Where a robot's wrist harness enters the hollow lower arm, a rubber block seals it, and this plate squeezes the block. The block is 84 x 48 mm with 8 mm corners and lies on a flat pad of the same outline. It is 20 mm thick and must be pressed to 18. The 33 mm harness passes through its centre, and the arm has M6 threads 31 mm to either side of that along the length. The harness flexes at the inlet as the arm swings, in dust and hose water. One per robot makes 60 a year.

All this piece has to do is spread the force of two screws over the rubber, so it is a flat plate with the block's own outline. I laser-cut it from 4.76 mm S235; there is nothing to bend or machine. Tumbling takes off the burrs and zinc plating keeps off rust.

The middle hole is 38 mm. That leaves 2.5 mm all round the 33 mm harness, so the cables bear on rubber and not on a steel edge when they flex. Two 6.6 mm holes, 62 mm apart, take the M6 screws, with 8.7 mm of steel left between each and the middle hole.

The screws are tightened until the rubber stands 18 mm high; it then bulges inward onto the cables.

CAD program (FreeCAD, mm):

```python
"""Inlet plate."""

import FreeCAD as App
import Part
from FreeCAD import Vector

CLEAR = {3: 3.4, 4: 4.5, 5: 5.5, 6: 6.6, 8: 9, 10: 11, 12: 13.5, 16: 17.5, 20: 22}
PLATE = 4.76

SMALL_CABLE = 11
BUNDLE_R = 11
BUNDLE_D = 2 * BUNDLE_R + SMALL_CABLE
INLET_SIZE = (84, 48, 8)
INLET_BOLTS = [(-31, 0), (31, 0)]

w, h, radius = INLET_SIZE
plate = Part.makeBox(w, h, PLATE, Vector(-w / 2, -h / 2, 0))
plate = plate.makeFillet(radius, [e for e in plate.Edges if e.BoundBox.ZLength > PLATE / 2])

holes = [Part.makeCylinder((BUNDLE_D + 5) / 2, PLATE)]
holes += [Part.makeCylinder(CLEAR[6] / 2, PLATE, Vector(x, y, 0)) for x, y in INLET_BOLTS]

result = plate.cut(holes)
Part.show(result)
```
